Users switch a tape cartridge's write protection with a fingernail, at 10 N or less, and the setting must never rest halfway. In case coordinates (x right, y forward from the centre, z up), the rear wall's outer face is at y = -51. Its window spans x = -47.1 to -39.2 and z = 5 to 15.5, but its upper right corner is filled, right of x = -40.8 and above z = 13.3. Behind it, a track 1.65 mm wide starts at y = -49.7, between a floor at z = 1.5 and a roof at 19.3. The track's front wall is open from z = 4.7 to 16.4, and below that from x = -45.1 to -33.9. The floor has a slot 4 mm wide and 7.6 mm long, centred at (-39.5, -47); the drive feels its left end, which must be closed for writing and open when protected. A fixed tooth points rearward at (-32.5, -43.5), with 37 degree ramps on both sides. The side wall is at x = -51.4. Yearly quantity is 2,000,000.

A leaf that snaps over the fixed tooth gives two positions and none between, as the ramps cover the whole 4 mm stroke. I mould it with the slider in red acetal, which bends repeatedly without cracking.

The leaf is 14.7 mm long, 1.25 mm thick and 10.6 mm high. At the tooth's point it bends 1.5 mm, a strain of 1.5 x 1.25 x 1.5 / 14.7² = 1.3%. It then presses with about 6.6 N, so the thumb feels 6.6 x tan 37° = 5 N plus friction. At either end it is almost unloaded and won't creep.

The plate is 20.5 mm long and 1.4 mm thick. Its 1 mm thumb rib stays 0.1 mm below the case's face and leaves the nail 1.1 mm on the left, and 1.8 mm on the right over most of the height. A 3.6 mm peg closes the slot's left end and stops against both ends. Beside it the plate is cut away, so the freed hole is truly open.

The model, in CadQuery:

```python
"""Slider. In the case's coordinates, writing enabled. It is drafted both ways from the lower end of its thumb rib."""

from math import cos, radians, sin, tan
import cadquery as cq

LENGTH = 102
FLOOR = 1.5
DRAFT = 0.6
PLAY = 0.2
INSIDE_R = 0.5
END = LENGTH / 2
LEAD_IN = 0.3
WINDOW_X = (-47.1, -39.2)
WINDOW_Z = (5, 15.5)
THUMB_W = 1
NAIL_ROOM = 1.1
STROKE = 4
SLIDER_X, SLIDER_Y, SLIDER_L, SLIDER_T, SLIDER_TOP = -50.8, -49.55, 20.5, 1.4, 19.1  # left end, outer face
PEG_X, PEG_Y, PEG_D, PEG_H = -41.5, -47, 3.6, 4.7  # shuts the sensing hole below
DETENT_Y, DETENT_L, DETENT_T, DETENT_TOP, ROOT_W = -45, 14.7, 1.25, 16, 1.6  # detent leaf behind the plate
NOSE_H = 1.9
NOSE_FLANK = 50
NOSE_R = 0.2
THUMB_Z = WINDOW_Z[0] + 2 * PLAY
NOSE_X, NOSE_Y = SLIDER_X + ROOT_W + DETENT_L, DETENT_Y + DETENT_T + NOSE_H


def block(x0, x1, y0, y1, z0, z1, taper=DRAFT):
    """Extrudes a rectangle from z0 up or down to z1, narrowing by the draft."""
    plan = cq.Workplane("XY", origin=((x0 + x1) / 2, (y0 + y1) / 2, z0)).rect(x1 - x0, y1 - y0)
    return plan.extrude(z1 - z0, taper=taper)


flank = radians(NOSE_FLANK)
thumb, nose_half = WINDOW_X[0] + NAIL_ROOM, NOSE_H / tan(flank)

plate = (
    block(SLIDER_X, SLIDER_X + SLIDER_L, SLIDER_Y, SLIDER_Y + SLIDER_T, THUMB_Z, FLOOR)
    .union(block(SLIDER_X, SLIDER_X + SLIDER_L, SLIDER_Y, SLIDER_Y + SLIDER_T, THUMB_Z, SLIDER_TOP))
    .faces("<Z or >Z")
    .edges()
    .chamfer(LEAD_IN)
)
rib = block(thumb, thumb + THUMB_W, -END + 0.1, SLIDER_Y + PLAY, THUMB_Z, WINDOW_Z[1] - 2 * PLAY)

# The peg, and beside it the gap that clears the sensing hole once the tape is protected
gap = block(PEG_X - STROKE - PEG_D / 2, PEG_X, SLIDER_Y, SLIDER_Y + SLIDER_T, FLOOR, PEG_H - PLAY, taper=0)
peg = cq.Workplane("XY", origin=(PEG_X, PEG_Y, PEG_H)).circle(PEG_D / 2).extrude(PLAY - PEG_H, taper=DRAFT)

# Detent leaf with its nose
leaf = (
    cq.Workplane("XY", origin=(0, 0, THUMB_Z))
    .moveTo(SLIDER_X, SLIDER_Y + PLAY)
    .lineTo(SLIDER_X + ROOT_W, SLIDER_Y + PLAY)
    .lineTo(SLIDER_X + ROOT_W, DETENT_Y - INSIDE_R)
    .tangentArcPoint((INSIDE_R, INSIDE_R), relative=True)
    .lineTo(NOSE_X + nose_half, DETENT_Y)
    .lineTo(NOSE_X + nose_half, DETENT_Y + DETENT_T)
    .lineTo(SLIDER_X, DETENT_Y + DETENT_T)
    .close()
    .extrude(DETENT_TOP - THUMB_Z, taper=DRAFT)
)

# The nose's left flank runs on through the leaf
tip_y = NOSE_Y - NOSE_R / cos(flank)  # centre of the rounded tip
nose = (
    cq.Workplane("XY", origin=(0, 0, THUMB_Z))
    .moveTo(NOSE_X - (NOSE_H + DETENT_T) / tan(flank), DETENT_Y)
    .lineTo(NOSE_X + nose_half, DETENT_Y)
    .lineTo(NOSE_X + nose_half, DETENT_Y + DETENT_T)
    .lineTo(NOSE_X + NOSE_R * sin(flank), tip_y + NOSE_R * cos(flank))
    .threePointArc((NOSE_X, tip_y + NOSE_R), (NOSE_X - NOSE_R * sin(flank), tip_y + NOSE_R * cos(flank)))
    .close()
    .extrude(DETENT_TOP - THUMB_Z, taper=DRAFT)
)

result = plate.union(rib).cut(gap).union(peg).union(leaf.union(nose))
```
